In a reception robot's base, an upper steel plate that carries the whole body must be held at a fixed height over a lower one. Design the support that does this at each corner.

Heights are from the floor. The lower plate is 3 mm thick with its top at 88 mm; the upper is 5 mm thick with its underside at 160 mm. The supports stand at x ±145, y ±168 from the middle of the base. Both plates have 7 mm holes there, for M6 × 16 button-head screws that enter from the outer faces.

When someone pushes the robot's top, one support sees up to 300 N, pull or push. The screws get threadlocker, and while they are tightened a fitter reaches the support only from the side. Dry, indoors. We need 800 a year.

The support is a 72 mm spacer with a thread in each end. I turn it from 14 mm aluminium bar: face, chamfer 0.5 mm and tap, the same at both ends, so it can't be fitted upside down.

Round an M6 thread, 14 mm leaves a 4 mm wall. At the cross hole, the weakest section, 300 N on 98 mm² is 3 MPa, so strength doesn't set the diameter; a firm seat round the 7 mm hole does.

The screws reach 13 mm in from the thin plate and 11 mm from the thick one. Full thread 16 mm deep takes both with room to spare.

A round pillar would turn with its screw. A 4 mm cross hole at mid height takes a bar from the side to hold it. It lies in the solid middle, clear of both tapped holes. Hexagon bar would do the same job, but would need a spanner between the plates.

The part in CadQuery (millimetres):

```python
"""Deck pillar, drawn upright on its own axis. Its foot is at z = 0, which is the lower plate's top, 88 mm above the floor."""

import math
import cadquery as cq

PITCH = {3: 0.5, 4: 0.7, 5: 0.8, 6: 1.0, 8: 1.25}  # ISO metric coarse
PAN_T = 3
SHELF_Z = 85
DECK_Z = 160
PILLAR_D = 14
TOMMY_D = 4
END_THREAD = 16  # depth of the M6 thread in each end
SHELF_TOP = SHELF_Z + PAN_T


def tan(angle):
    return math.tan(math.radians(angle))


def blind_thread(d, depth):
    """The room of a tapped blind hole: lead-in, thread, run-out of four pitches and the drill's point."""
    r, core, floor = d / 2, (d - PITCH[d]) / 2, depth + 4 * PITCH[d]
    return (
        cq.Workplane("XZ")
        .polyline([(0, 0), (0, -floor - core * tan(20)), (core, -floor), (core, -depth), (r, -depth), (r, -0.3), (r + 0.3, 0)])
        .close()
        .revolve(360, (0, 0, 0), (0, 1, 0))
    )


PILLAR_L = DECK_Z - SHELF_TOP


def make_deck_pillar():
    thread = blind_thread(6, END_THREAD)
    # a bar in this hole holds it while its screws are tightened
    tommy = cq.Workplane("XZ", origin=(0, 0, PILLAR_L / 2)).circle(TOMMY_D / 2).extrude(PILLAR_D, both=True)
    return (
        cq.Workplane("XY")
        .circle(PILLAR_D / 2)
        .extrude(PILLAR_L)
        .edges("%CIRCLE")
        .chamfer(0.5)
        .cut(thread.rotate((0, 0, 0), (1, 0, 0), 180))
        .cut(thread.translate((0, 0, PILLAR_L)))
        .cut(tommy)
    )


result = make_deck_pillar()
```
